Two joints of a robot's forearm and wrist are driven by a 2.9 kW servo motor through spur gears. This is the pinion on the motor. Measure from the motor's flange face, along the shaft.

- Shaft: 24 mm h6, 36 mm long, M6 thread in its end, key 8 mm wide and 3 mm proud, from 8 to 30 mm.
- Driven wheel: 142 teeth, module 1.5, 20°, profile shift −0.4, with its teeth from 67 to 84 mm. The axes are 116.25 mm apart.
- A roller bearing, 15 × 35 × 11 mm, waits in the gear cover from 87 to 98 mm, to steady the far end. Behind it the cover is hollow, 27 mm across, to 105 mm: room for a screw's head.
- Motor and pinion go in together through a 110 mm opening.

Peak torque is 37 N m, at up to 1,930 rpm, reversing, in oil. Play and noise must be low, as they reach the tool. 600 a year.

The wheel and the centre distance leave 13 teeth. So few would be undercut at 20°, so the pinion gets a profile shift of +0.4, which also cancels the wheel's −0.4 and keeps the centres.

At 37 N m the teeth push with about 4 kN, 75 mm out from the motor. The tip therefore ends in a 15 mm journal for the cover's bearing, which takes roughly three quarters of that force off the motor's shaft.

The steel is 16MnCr5, hobbed and case-hardened, with flanks, bore and journal ground for quiet running. A 16.6 mm neck behind the teeth, just under their roots, lets hob and wheel run out. Torsion there is 42 MPa.

A 40 mm hub is shrunk on the keyed shaft, 0.03 mm tight. A long M6 screw runs through the whole pinion into the shaft. Its 6.6 mm hole leaves 5 mm of metal under the teeth.

CAD program (CadQuery, mm):

```python
"""Motor pinion. z = 0 lies 17 mm (GEAR_FLOOR) out from the motor's flange face, and z points away from the motor."""

import math
import cadquery as cq


def polar(radius, angle):
    return radius * math.cos(math.radians(angle)), radius * math.sin(math.radians(angle))


def journal(bearing):
    """The radius of a bearing's shaft: k5, or m5 over 50 mm."""
    return (bearing[0] + (0.02 if bearing[0] > 50 else 0.01)) / 2


SHRINK = 0.03  # a pinion's bore (R6) is so much under its motor's h6 shaft, 0.01 to 0.045 tight; it goes on at 160 degrees C, and an end screw draws it home
CLEAR = {6: 6.6}  # ISO 273, medium
MEDIUM = (24, 36, 6)  # shaft, shaft_length, end_screw
KEYS = {24: (8, 3)}  # DIN 6885: width, and height over the shaft
BACKLASH = 0.06  # each gear's teeth are so much thin
MOTOR_PINION = (1.5, 13, 0.4, 49, 70)  # module, teeth, shift, z0, z1
GEAR_FLOOR = 17
PINION_BEARING = (15, 35, 11)
PINION_R = journal(PINION_BEARING)


def tip(gear):
    module, teeth, shift, z0, z1 = gear
    return module * (teeth / 2 + 1 + shift)


def with_run_out(gear, neck):
    """A pinion's teeth run out through the fillet of its neck."""
    module, teeth, shift, z0, z1 = gear
    return module, teeth, shift, z0 - neck[3], z1


shaft, shaft_length, end_screw = MEDIUM
MEDIUM_BORE = (shaft - SHRINK) / 2
SHAFT_END = shaft_length - GEAR_FLOOR  # a motor's pinion stops on the end of its shaft
TEETH_END = MOTOR_PINION[4]
PINION_TIP = TEETH_END + PINION_BEARING[2]
MOTOR_PINION_SECTION = [
    (0, SHAFT_END), (MEDIUM_BORE, SHAFT_END), (MEDIUM_BORE, -10), (13, -11), (19, -11), (20, -10),
    (20, 21), (13.5, 27.5), (tip(MOTOR_PINION), 27.5), (tip(MOTOR_PINION), TEETH_END),
    (PINION_R, TEETH_END), (PINION_R, PINION_TIP - 0.8), (7, PINION_TIP), (0, PINION_TIP),
]
MOTOR_PINION_NECK = (16.6, 34, MOTOR_PINION[3], 3)
MOTOR_PINION_KEYWAY = (shaft, -11, SHAFT_END - 5)


def flank_angle(gear, r, thin):
    """From the middle of a tooth to its flank at that radius, in degrees."""
    module, teeth, shift, z0, z1 = gear
    pitch, pressure = module * teeth / 2, math.radians(20)
    involute = lambda angle: math.tan(angle) - angle
    half = (module * (math.pi / 2 + 2 * shift * math.tan(pressure)) - thin) / (2 * pitch) + involute(pressure)
    return math.degrees(half - involute(math.acos(min(pitch * math.cos(pressure) / r, 1))))


def tooth_gap(gear, thin=BACKLASH):
    """What the hob takes away between two teeth; a tooth stands on +x."""
    module, teeth, shift, z0, z1 = gear
    root, top = tip(gear) - 2.25 * module, tip(gear) + 0.1
    radii = [root + (top - root) * k / 4 for k in range(5)]
    angles = [flank_angle(gear, r, thin) for r in radii]
    near = [polar(r, angle) for r, angle in zip(radii, angles)]
    far = [polar(r, 360 / teeth - angle) for r, angle in zip(radii, angles)]
    return (
        cq.Workplane("XY", origin=(0, 0, z0))
        .moveTo(*near[0])
        .spline(near[1:], includeCurrent=True)
        .threePointArc(polar(top, 180 / teeth), far[-1])
        .spline(far[-2::-1], includeCurrent=True)
        .close()
        .extrude(z1 - z0)
    )


gear = with_run_out(MOTOR_PINION, MOTOR_PINION_NECK)

wheel = cq.Workplane("XZ").polyline(MOTOR_PINION_SECTION).close().revolve(360, (0, 0, 0), (0, 1, 0))

# A cross hole in which the keyway runs out, and the hole for the screw in the end of the motor's shaft
shaft, z0, z1 = MOTOR_PINION_KEYWAY
cross_hole = cq.Workplane("YZ", origin=(20.5, 0, z1)).circle((2 * (SHAFT_END - z1) - 1) / 2).extrude(-12.5)
screw_hole = (
    cq.Workplane("XY", origin=(0, 0, PINION_TIP))
    .circle(CLEAR[end_screw] / 2)
    .extrude(-(PINION_TIP - SHAFT_END + 1))
)
wheel = wheel.cut(cross_hole).cut(screw_hole)

keyway = cq.Workplane("XY", origin=(shaft / 2, 0, (z0 + z1) / 2)).box(2 * KEYS[shaft][1] + 0.6, KEYS[shaft][0], z1 - z0)
wheel = wheel.cut(keyway)

d, z0, z1, corner = MOTOR_PINION_NECK
neck = (
    cq.Workplane("XY", origin=(0, 0, z0))
    .circle(2 * tip(gear))
    .circle(d / 2)
    .extrude(z1 - z0)
    .edges(cq.selectors.RadiusNthSelector(0))
    .fillet(corner)
)
wheel = wheel.cut(neck)

teeth = MOTOR_PINION[1]
gap = tooth_gap(gear)
for k in range(teeth):
    wheel = wheel.cut(gap.rotate((0, 0, 0), (0, 0, 1), 360 * k / teeth))

result = wheel
```
